- Closes the left side and the left rear corner of a packaging machine's cabinet, 535 mm high. It gives access to the pump's oil and lets air through.
- Datum: the cabinet's rear face and the skin's lower edge. Distances run forward and up.
- The front skin's edge is at 498 mm. Round the corner, the rear cover starts 40.5 mm in from the side face.
- Frame rails lie directly behind, with 8.5 mm holes at 73, 208 and 463 mm, 46 and 511 mm up. They take six M6 studs, which are welded to the skin's inside as parts of their own and hold it with nuts.
- To be reached from outside: sight glass (403, 119), filler (366, 157), drain plug (366, 87), and a liquid bowl of 86 mm diameter whose axis is at 268 mm, 307 to 417 mm up.
- A hatch of 220 × 360 mm, centred at (348, 240), covers the access. It hinges at its rear edge, on a stiffener of its own.
- Wiped with wet cloths, not hosed. 600 a year.

Air must pass and wiping water must not, so the vents are louvres: hoods 80 mm long that stand out 5 mm and open downward. Sixteen of them sit in two fields behind the hatch, clear of its hinge.

The access opening is 200 × 340 mm. It spans 248 to 448 mm forward and 70 to 410 mm up, so glass, filler and drain all lie inside it, and the bowl can be reached and lifted out. The hatch laps its edge by 10 mm all round.

The sheet wraps round the rear corner with a 12 mm radius and a 40 mm return. That leaves no joint on the corner itself, and the gap to the rear cover is 0.5 mm, as at the front skin. Lips of 10 mm stiffen the upper and lower edges.

Stainless steel 304, 1 mm thick, resists salt without paint and is backed by the frame. Punching, louvring and folding need only standard tools, which suits 600 a year.

The model, in build123d:

```python
"""Left skin, drawn as seen from outside: outer face at y = 0, inside toward +y, lower edge at z = 0.
x runs forward, and the cabinet's rear face is at x = -268."""

from build123d import *

CABINET_FRONT = -270
SKIN_Z, SKIN_H, SKIN_R = 115, 535, 12
SKIN = 1
SKIN_RETURN = 40
SKIN_LIP = 10
SEAM = 0.5
WINDOW_R = 6
BAND_DEPTH = 2
LOUVRES = dict(size=(80, 12, 5), pitch=22, rows=8)
LEFT_LOUVRES = ((-150, 190), (-150, 390))
FRAME_Y = -CABINET_FRONT - SKIN - BAND_DEPTH
SIDE_SKIN_YS = (CABINET_FRONT + SKIN_RETURN + SEAM, FRAME_Y + SKIN)
HATCH_Y = -80
HATCH_Z = 355
HATCH_OPENING = (200, 340)
CUT = Mode.SUBTRACT


def profile(points, plane=Plane.XY):
    """A closed outline; a third number rounds that corner."""
    with BuildSketch(plane) as outline:
        flat = [p[:2] for p in points]
        clockwise = sum((b[0] - a[0]) * (b[1] + a[1]) for a, b in zip(flat, flat[1:] + flat[:1])) > 0
        Polygon(*(flat[::-1] if clockwise else flat), align=None)
        for x, y, radius in (p for p in points if len(p) == 3):
            fillet(outline.vertices().sort_by_distance((x, y, 0))[0], radius)
    return outline.sketch


def rounded(width, height, radius, plane=Plane.XY, centre=(0, 0)):
    with BuildSketch(plane) as outline:
        with Locations(centre):
            RectangleRounded(width, height, radius)
    return outline.sketch


def beside(points, distance):
    """The polyline that runs at a distance to the left of points."""
    points = [Vector(p) for p in points]
    normals = [(b - a).normalized().rotate(Axis.Z, 90) for a, b in zip(points, points[1:])]
    return [tuple(p + (a + b) * (distance / (1 + a.dot(b))))[:2] for p, a, b in zip(points, normals[:1] + normals, normals + normals[-1:])]


def folded(points, thickness, radius, plane=Plane.XY):
    """The section of a sheet with one face through points, the outside of its first bend. A third number gives a bend its own inner radius."""
    line = [p[:2] for p in points]
    lefts = [(Vector(b) - a).cross(Vector(c) - b).Z > 0 for a, b, c in zip(line, line[1:], line[2:])]
    radii = [p[2] if len(p) == 3 else radius for p in points[1:-1]]

    def face(run, outside):
        return [run[0], *((*p, r + thickness * (left == outside)) for p, r, left in zip(run[1:-1], radii, lefts)), run[-1]]

    return profile(face(line, lefts[0]) + face(beside(line, thickness if lefts[0] else -thickness), not lefts[0])[::-1], plane)


def skin_lips(x0, x1, top=SKIN_LIP):
    """The inward folds along a skin's lower and upper edge."""
    plane = Plane.YZ.offset(x0)
    extrude(folded([(0, SKIN_LIP), (0, 0), (SKIN_LIP, 0)], SKIN, SKIN, plane), x1 - x0)
    extrude(folded([(0, SKIN_H - SKIN_LIP), (0, SKIN_H), (top, SKIN_H)], SKIN, SKIN, plane), x1 - x0)


def skin_wall(points):
    extrude(folded(points, SKIN, SKIN_R - SKIN, Plane.XY.offset(2 * SKIN)), SKIN_H - 4 * SKIN)


def louvres(fields, size, pitch, rows):
    """Columns of hoods that open downward, about each (x, z)."""
    length, width, height = size
    with BuildPart(mode=Mode.PRIVATE) as hood:
        extrude(profile([(-length / 2, 0), (height - length / 2, -height), (length / 2 - height, -height), (length / 2, 0)]), width / 2, both=True)
        extrude(profile([(0, -width / 2), (-height, -width / 2), (0, width / 2)], Plane.YZ), length / 2, both=True, mode=Mode.INTERSECT)
    for y, mode in ((0, Mode.ADD), (SKIN, CUT)):
        with Locations(*((x, y, z + (k - (rows - 1) / 2) * pitch) for x, z in fields for k in range(rows))):
            add(hood.part, mode=mode)


def side_skin(side):
    """The sheet of the right (1) or left (-1) side, wrapped round the rear corner."""
    front, rear = SIDE_SKIN_YS
    skin_wall([(side * front, 0), (side * rear, 0), (side * rear, SKIN_RETURN)])
    skin_lips(*sorted((side * front, side * (rear - SKIN_R - SKIN))))


with BuildPart() as part:
    side_skin(-1)
    louvres(LEFT_LOUVRES, **LOUVRES)
    extrude(rounded(*HATCH_OPENING, WINDOW_R, Plane.XZ, (-HATCH_Y, HATCH_Z - SKIN_Z)), -SKIN, mode=CUT)

result = part.part
```
